- Job: a ledge under the glazed door of a wood-burning heater, to catch ash and embers when the door is opened.
- Datum: front face of the heater's steel front plate, its middle, and the hearth.
- It is carried by the front plate (mild steel, 5 mm thick, 600 mm wide). Its underside is 99 mm above the hearth.
- Door above: 684 mm wide, bottom edge at 112 mm, front face 39 mm forward of the datum.
- Surround casting below: top edge at 93 mm. It must lift 5 mm to unhook, then come away forward at its old height.
- Surround castings at the sides start 358 mm from the middle. Each hangs on the front plate by a 3 mm steel bracket, whose lower arm reaches in under the ledge to 270 mm from the middle. To unhook, the arm rises 13 mm, its top edge from 84 to 97 mm, and comes forward at that height.
- Load: ash and embers only. No moving parts.
- Close to the fire; painted surroundings.
- 2,000 a year.

The lip has to catch what falls from the door, so it is as wide as the door, 684 mm, and 46 deep. That brings it 7 mm past the door's face. A flat strip of 5 mm mild steel is enough: laser cut, welded along its back edge and finished in stove paint. With no bend, it keeps the little height there is. Its top comes to 104, which leaves 8 mm under the door, and its underside leaves 6 mm over the casting that must lift 5. The raised arms of the side castings pass 2 mm under it. A front edge folded down by more than 2 mm would catch them as they come forward, and so could a weld bead underneath, so the weld runs along the top. The ends overhang the 600 mm front plate by 42 each and stay 16 mm clear of the side castings. The two front corners are rounded to 5 mm, since hands and clothes pass there.

CAD program (OpenSCAD, mm):

```openscad
// Ash lip. z = 0 is its underside; the front plate's face lies at y = 3, and -y is forward.

$fn = 96;

PLATE = 5;
FRONT_Y = 3;
LIP_Y = -43;
EDGE_R = 5;
DOOR = [684, 398];

linear_extrude(PLATE)
    hull() {
        for (side = [-1, 1])
            translate([side * (DOOR[0] / 2 - EDGE_R), LIP_Y + EDGE_R])
                circle(r = EDGE_R);
        translate([-DOOR[0] / 2, LIP_Y + EDGE_R])
            square([DOOR[0], FRONT_Y - LIP_Y - EDGE_R]);
    }
```
